The rear of a 1000 V solar connector is closed by a nut that clamps the cable. Take x = 0 at the housing's collar face, where the nut stops; the cable leaves towards −x.

- Housing: M14 × 1.5 male thread from x = 0 to −9.5; collar 18 mm across.
- Clamp ring inside the nut: 12 mm collar to x = −10.5, then eight fingers, 10.6 mm over, with tips 9.9 mm over at x = −17.5. Fully tightened, the nut must have closed the tips by 0.7 mm a side.
- Cable: jacket up to 6.2 mm.
- Live copper starts at x = −3; from there to the nearest point a finger can touch, 14 mm or more along the jacket.
- Turned by hand or spanner, outdoors, −40 to +85 °C.
- One million a year.

PA6 in a flame-retardant grade is tough enough for a thread that is tightened outdoors. The nut is injection moulded on a core that unscrews.

Its clamping face is a cone, 12 mm across at x = −14 and 8 mm at x = −18. At the fingertips it measures 8.5 mm against their free 9.9 mm, which is the 0.7 mm a side asked for. Because the nut stops on the collar, the closing is set by the sizes and not by feel.

The nut ends at x = −19.5, so there are 16.5 mm of jacket between live copper and its end. The cable leaves through a 7 mm hole.

Outside, it matches the 18 mm collar and tapers to 16.4 mm so that it leaves the mould. Twelve flutes, 1.9 mm wide and up to 0.7 mm deep, give grip. They run out through the small end, so the cavity can pull straight off them, and they leave over 1 mm of wall outside the thread.

The model, in build123d:

```python
"""Gland nut."""

import math
from build123d import *

DRAFT, CORE_DRAFT = 1, 0.6
BODY_D = 18
THREAD_D = 14
THREAD_L = 9.5
NUT_L, NUT_BAND, NUT_END_D, NUT_HOLE, NUT_R = 19.5, 5.5, 16.4, 7, 1.8
FLUTES, FLUTE_W, FLUTE_DEEP = 12, 1.9, 0.7
CONE = ((-14, 12), (-18, 8))  # x and diameter at both ends of the nut's cone


def half_section(*steps):
    """Half the section of a round body along x, from (x, diameter) steps."""
    with BuildSketch() as section:
        Polygon((steps[0][0], 0), *[(x, d / 2) for x, d in steps], (steps[-1][0], 0), align=None)
    return section.sketch


def drafted(d, length):
    """The wide end of a cored bore."""
    return d + 2 * length * math.tan(math.radians(CORE_DRAFT))


def nut_bore():
    return half_section((0, THREAD_D + 0.6), (-0.3, THREAD_D), (-THREAD_L - 1, THREAD_D), (-THREAD_L - 1.5, CONE[0][1] + 0.2), *CONE,
                        (CONE[1][0], NUT_HOLE), (-NUT_L, NUT_HOLE))


band_d = BODY_D - 0.2
with BuildPart() as nut:
    revolve(half_section((0, BODY_D), (-NUT_BAND, band_d), (-NUT_L, NUT_END_D)), Axis.X)
    fillet(nut.edges().sort_by(Axis.X)[0], NUT_R)
    floor = Plane((-NUT_BAND, 0, band_d / 2 - FLUTE_DEEP)).rotated((0, -DRAFT, 0))
    with BuildSketch(*[Rot(X=360 / FLUTES * (i + 0.5)) * floor.location for i in range(FLUTES)]):
        Polygon((0, -FLUTE_W / 2), (0, FLUTE_W / 2), (-NUT_L, drafted(FLUTE_W, NUT_L) / 2), (-NUT_L, -drafted(FLUTE_W, NUT_L) / 2), align=None)
    extrude(amount=2 * FLUTE_DEEP, mode=Mode.SUBTRACT)
    revolve(nut_bore(), Axis.X, mode=Mode.SUBTRACT)

result = nut.part
```
